- Outer cover of the cargo lid on a pavement delivery robot. It sheds rain, carries the emergency stop button and bears a leaning hand.
- Datum: the robot's centre plane, under the hinge axis, level with the lid's lower edge.
- The body below is 524 mm wide. Its tail is bowed to a radius of 1,400 mm, reaches 652 mm aft and has corners of 88 mm radius.
- A separate front piece of the lid starts 78 mm aft.
- The tail panel, 412 mm wide with corners of 62 mm radius, rises 37 mm above the lower edge.
- Inside: a liner 517.6 mm wide at the edge; metal arms up to 60 mm high; two support posts 540 mm aft, 118 mm off centre.
- Stop switch: 22 mm neck, 333 mm aft on the centre line.
- Sun, rain and frost. 250 a year.

A cover over half a metre wide, at 250 a year, doesn't pay for an injection mould. I vacuum-form it from 4 mm ASA, which stands up to sun, then trim it on the router and paint it. The draw adds about a third to the sheet's area, which leaves the 3 mm wall as an average: the roof stays thicker and the skirt comes out thinner.

Forming sets the shape. The skirt leans in by 3 degrees so that the part lifts off its form, and a 42 mm radius joins it to the roof, because a tight corner would thin the sheet. The roof is crowned to a radius of 2,400 mm across the robot and stands about 86 mm above the lower edge. That clears the arms, runs water off and stiffens the sheet.

The router cuts the front edge square, 1.5 mm short of the next piece, and opens the rear skirt round the tail panel with a gap of 3 mm. It also cuts the 22.3 mm hole for the stop switch.

CAD program (CadQuery, mm):

```python
"""Lid skin. X is forward, Y left and Z up, from the ground under the robot's middle axle; the brief's datum lies at X 205, Z 512."""

import math
import cadquery as cq

WALL = 3
GAP = 3
DRAFT = 3
BODY_Y = 262
TAIL_X = -447
TAIL_CROWN, ROOF_CROWN = 1400, 2400
TAIL_R = 88
ROOF_R = 42
TAPER_X, TAPER = 110, 6
ROOF = [(-480, 589), (-250, 598), (0, 596), (220, 579), (440, 526)]  # x, height on the centre line
SEAM_X = 126
HOOD_X = 222
LID_Z = 512
REAR_Z = 400
REAR_SIZE = (412, 298)
REAR_R = 62
BUTTON_X = -128
BUTTON_HOLE = 22.3
AXLE_Z = 100
REAR_WALL_X = -379
LINER_TOP = 525


def tan(degrees):
    return math.tan(math.radians(degrees))


def plan(z, inset=0, lean=0):
    """The body seen from above: a crowned tail, straight sides that taper toward the nose."""
    edge = inset + lean
    half = BODY_Y - edge
    tail = TAIL_X + TAIL_CROWN - math.sqrt((TAIL_CROWN - edge) ** 2 - half ** 2)
    bend = TAPER_X - lean * tan(TAPER / 2)
    front = HOOD_X + 6
    front_y = half - (front - bend) * tan(TAPER)
    outline = (
        cq.Workplane("XY", origin=(0, 0, z))
        .moveTo(tail, -half)
        .lineTo(bend, -half)
        .lineTo(front, -front_y)
        .lineTo(front, front_y)
        .lineTo(bend, half)
        .lineTo(tail, half)
        .threePointArc((TAIL_X + edge, 0), (tail, -half))
        .close()
        .val()
    )
    corners = [v for v in outline.Vertices() if v.X < HOOD_X]
    return outline.fillet2D(TAIL_R - edge, corners)


def arch(x, z, crown):
    """A section across the roof."""
    reach = 300
    eaves = z - reach ** 2 / 2 / crown
    return (
        cq.Workplane("YZ", origin=(x, 0, 0))
        .moveTo(-reach, eaves)
        .threePointArc((0, z), (reach, eaves))
        .lineTo(reach, AXLE_Z)
        .lineTo(-reach, AXLE_Z)
        .close()
        .val()
    )


def lid_hull(inset=0):
    """The lid: the body's roof on a skirt that leans in."""
    rise = 110
    skirt = cq.Solid.makeLoft(
        [plan(LID_Z, inset), plan(LID_Z + rise, inset, rise * tan(DRAFT))], True
    )
    roof = cq.Solid.makeLoft([arch(x, z - inset, ROOF_CROWN) for x, z in ROOF])
    return (
        cq.Workplane(obj=skirt)
        .intersect(cq.Workplane(obj=roof))
        .faces(">Z")
        .edges("not >X")
        .fillet(ROOF_R - inset)
    )


hood_side = cq.Workplane("YZ", origin=(SEAM_X - 0.5, 0, LID_Z)).rect(800, 800).extrude(400)

rear_opening = (
    cq.Workplane("YZ", origin=(REAR_WALL_X, 0, REAR_Z))
    .rect(REAR_SIZE[0] + 2 * GAP, REAR_SIZE[1] + 2 * GAP)
    .extrude(-100)
    .edges("|X")
    .fillet(REAR_R + GAP)
)

button_hole = (
    cq.Workplane("XY", origin=(BUTTON_X, 0, LINER_TOP))
    .circle(BUTTON_HOLE / 2)
    .extrude(100)
)

result = (
    lid_hull()
    .cut(hood_side)
    .cut(lid_hull(WALL))
    .cut(rear_opening)
    .cut(button_hole)
)
```
